A warehouse robot lifts and turns racks on this round plate. Angles start at one of the adapter's threads.

- It carries 5,900 N. In a hard stop the load may lean on a quarter of the rim.
- Below: a flat adapter, 510 mm across, with an opening of 240 mm and eight M8 threads on a 476 mm circle.
- Above: a bonded mat, 3 mm thick. Washers under the countersunk screws are 25 mm across and 6 mm thick, and must end level with the mat.
- A camera looks up through a concentric well, 146 mm across. Do not narrow its view.
- A round magnet, 8 mm across, sits 87 mm from the centre at 100°, and must face down to a sensor.
- Around it: a roof opening of 588 mm.

Racks should rest on as wide a face as possible. 300 a year.

A wide face steadies the rack, so I go to 576 mm and leave 6 mm to the roof all round. The plate then overhangs its adapter by 33 mm.

That overhang sets the thickness. With all 5,900 N on the edge of one quarter, the moment is 195 N m. Over 400 mm of arc, 8 mm thick, the section is 4,270 mm³ and the stress 46 MPa. Aluminium 6061-T6 takes that easily and keeps the turning mass low.

Tooling plate comes flat, so the blank is laser-cut and only drilled and counterbored afterwards. The centre hole matches the well at 146 mm. The eight recesses are 25.5 mm across and 3 mm deep: a 6 mm washer then stands 3 mm proud, exactly the mat's thickness. The magnet's 8.1 mm hole goes right through, so the magnet can reach down toward its sensor.

The part in build123d (millimetres):

```python
"""Disc."""

import math
from build123d import *

DISC_D = 576
DISC_HOLE = 146
DISC_T = 8
MAT_T = 3
DISC_SCREW_R = 238
DISC_WASHER_D = 25
DISC_WASHER_T = 6
ZERO_ANGLE = 100
ZERO_R = 87
CUT = Mode.SUBTRACT


def sin(angle):
    return math.sin(math.radians(angle))


def cos(angle):
    return math.cos(math.radians(angle))


def circle(radius, count, start=0, centre=(0, 0)):
    return [(centre[0] + radius * cos(start + 360 * k / count), centre[1] + radius * sin(start + 360 * k / count)) for k in range(count)]


def rod(d, start, end, at=((0, 0),), axis="Z", mode=Mode.ADD):
    """Cylinders along an axis; "at" gives the other two coordinates in the order x, y, z."""
    mid = (start + end) / 2
    spots = [{"X": (mid, u, v), "Y": (u, mid, v), "Z": (u, v, mid)}[axis] for u, v in at]
    with Locations(*spots):
        Cylinder(d / 2, abs(end - start), rotation={"X": (0, 90, 0), "Y": (90, 0, 0), "Z": (0, 0, 0)}[axis], mode=mode)


def bore(d, start, end, at=((0, 0),), axis="Z"):
    rod(d, start, end, at, axis, CUT)


with BuildPart() as disc:
    rod(DISC_D, 0, DISC_T)
    bore(DISC_HOLE, 0, DISC_T)
    bore(9, 0, DISC_T, circle(DISC_SCREW_R, 8))
    bore(DISC_WASHER_D + 0.5, DISC_T + MAT_T - DISC_WASHER_T, DISC_T, circle(DISC_SCREW_R, 8))
    bore(8.1, 0, DISC_T, circle(ZERO_R, 1, ZERO_ANGLE))  # zero magnet

result = disc.part
```
